- Drives a mower's alternator by V-belt from the engine's crankshaft.
- Crankshaft: 25 mm, with an 8 x 7 key seated 4 deep, 3,200 rpm.
- Along the shaft there are 20 mm between its shoulder and the cutter's hub. A bolt in the shaft's end clamps the whole stack, so the cutter's clamping force passes through this part.
- Belt: section A, 13 x 8. The alternator's pulley has a pitch diameter of 71 and stands 225 mm away.
- The alternator should turn at about 5,000 rpm, and takes up to 5 N m with its losses.
- A sheet guard passes 64 mm from the shaft's axis on both sides.
- Dust and grass.
- 300 a year.

5,000 / 3,200 is 1.56. With 71 mm on the alternator, a pitch diameter of 112 gives 1.58, or 5,050 rpm. The groove's lands stand 3.3 mm higher, so the outside is 118.6 and passes the guard with 4.7 mm.

The part is a plain disc, 20 mm thick, which fills the space between shoulder and hub. Both faces are turned square to the bore, because the cutter is clamped against them and would wobble otherwise.

The groove has 34 degrees, the standard angle for this size. It is 12 deep, so the belt bears on its flanks and not on the floor.

The alternator's 5 N m is 7.9 N m here. On the key that is 7.9 / 0.0125 = 630 N over about 14 x 3 mm, or 15 MPa. C45 bar carries this and the clamping easily. At 300 a year it is turned from bar and the keyway broached, without a casting pattern. Zinc plating keeps off rust.

CAD program (CadQuery, mm):

```python
"""Engine pulley."""

import math
import cadquery as cq

SHAFT_D = 25
KEY_W = 8
KEYWAY = 3.3
PULLEY_D = 112
PULLEY_W = 20
GROOVE_DEEP = 12
BELT_W = 13
BELT_OVER = 3.3
BELT_ANGLE = 34

bore = SHAFT_D
top, middle = PULLEY_D / 2 + BELT_OVER, PULLEY_W / 2
root = BELT_W / 2 - GROOVE_DEEP * math.tan(math.radians(BELT_ANGLE / 2))

section = [
    (bore / 2, 0.5),
    (bore / 2 + 0.5, 0),
    (top - 0.5, 0),
    (top, 0.5),
    (top, middle - BELT_W / 2),
    (top - GROOVE_DEEP, middle - root),
    (top - GROOVE_DEEP, middle + root),
    (top, middle + BELT_W / 2),
    (top, PULLEY_W - 0.5),
    (top - 0.5, PULLEY_W),
    (bore / 2 + 0.5, PULLEY_W),
    (bore / 2, PULLEY_W - 0.5),
]

hub = cq.Workplane("XZ").polyline(section).close().revolve(360, (0, 0), (0, 1))
keyway = cq.Workplane("XY").box(bore / 2 + KEYWAY, KEY_W, PULLEY_W, centered=(False, True, False))

result = hub.cut(keyway)
```
